Between the plunger and pointer of a dial gauge, this wheel gives the last step-up: it must turn a 12-tooth pinion 3.5 times as fast as itself, at 8.1 mm between centres. The pinion is module 0.3, 20°, shifted out by 0.4 module, 4.4 mm across and 1.2 mm long. The wheel sits on a collet with a 2.37 mm shank and a 3.4 mm shoulder, in a 1.6 mm gap between the gear plate and another wheel; tooth loads in measuring are tiny, but when the plunger is let go and stops, the train's own inertia loads every tooth, and 30,000 wheels are needed a year.

The ratio gives 42 teeth. They are cut 0.4 module under standard, to balance the pinion's shift and keep 8.1 mm between centres. The outside diameter is 12.95 mm.

Brass C260 strip, 0.5 mm thick, is enough for the load and runs well against a steel pinion. It leaves over 1 mm of the gap free, and it keeps the inertia low. Four 2.6 mm holes take out more weight. The metal left is 0.9 mm under the teeth, 1.1 mm round the bore and 2.5 mm between the holes, all more than the strip's thickness, so the blanks punch cleanly.

The wheel is blanked, its 2.4 mm bore is reamed, and the teeth are hobbed from that bore. The collet's shank is then riveted over, which fixes the thin disc square against the shoulder.

The part in FreeCAD (millimetres):

```python
"""Wheel."""

import FreeCAD as App
import Part
from FreeCAD import Vector
from math import acos, cos, degrees, pi, radians, sin, tan


def polar(r, angle):
    return Vector(r * cos(radians(angle)), r * sin(radians(angle)), 0)


MODULE, PRESSURE, BACKLASH = 0.3, 20, 0.015
WHEEL = dict(teeth=42, shift=-0.4, d=12.95)
WHEEL_T = 0.5
WHEEL_BORE = 2.4
WHEEL_HOLES, WHEEL_RIM, WHEEL_HUB_R = 4, 1.6, 2.3


def gear(teeth, shift, d):
    """The outline of an involute gear of outside diameter d, with a gap on +x."""
    pitch, alpha = MODULE * teeth / 2, radians(PRESSURE)
    base, root = pitch * cos(alpha), pitch + MODULE * (shift - 1.25)
    half = (MODULE * (pi / 2 + 2 * shift * tan(alpha)) - BACKLASH) / (2 * pitch) + tan(alpha) - alpha

    def flank(r, side, n):
        roll = acos(min(1, base / r))
        return polar(r, (n + 0.5) * 360 / teeth + side * degrees(half - tan(roll) + roll))

    radii = [base + (d / 2 - base) * share for share in (0, 0.1, 0.3, 0.6, 1)]
    outline = []
    for n in range(teeth):
        rising = [flank(r, -1, n) for r in radii]
        falling = [flank(r, 1, n) for r in reversed(radii)]
        up, down = Part.BSplineCurve(), Part.BSplineCurve()
        up.interpolate(rising)
        down.interpolate(falling)
        outline += [
            Part.LineSegment(flank(root, 1, n - 1), flank(root, -1, n)).toShape(),
            Part.LineSegment(flank(root, -1, n), rising[0]).toShape(),
            up.toShape(),
            Part.LineSegment(rising[-1], falling[0]).toShape(),
            down.toShape(),
            Part.LineSegment(falling[-1], flank(root, 1, n)).toShape(),
        ]
    return Part.Wire(outline)


def lightening(d):
    """The diameter and the places of the holes between a wheel's hub and its rim."""
    rim = d / 2 - WHEEL_RIM
    return round(rim - WHEEL_HUB_R, 1), [polar((rim + WHEEL_HUB_R) / 2, n * 360 / WHEEL_HOLES) for n in range(WHEEL_HOLES)]


sizes = WHEEL
thickness = WHEEL_T
bore = WHEEL_BORE
hole_d, places = lightening(sizes["d"])

result = Part.Face(gear(**sizes)).extrude(Vector(0, 0, thickness))
result = result.cut(Part.makeCylinder(bore / 2, thickness))
for place in places:
    result = result.cut(Part.makeCylinder(hole_d / 2, thickness, place))

Part.show(result)
```
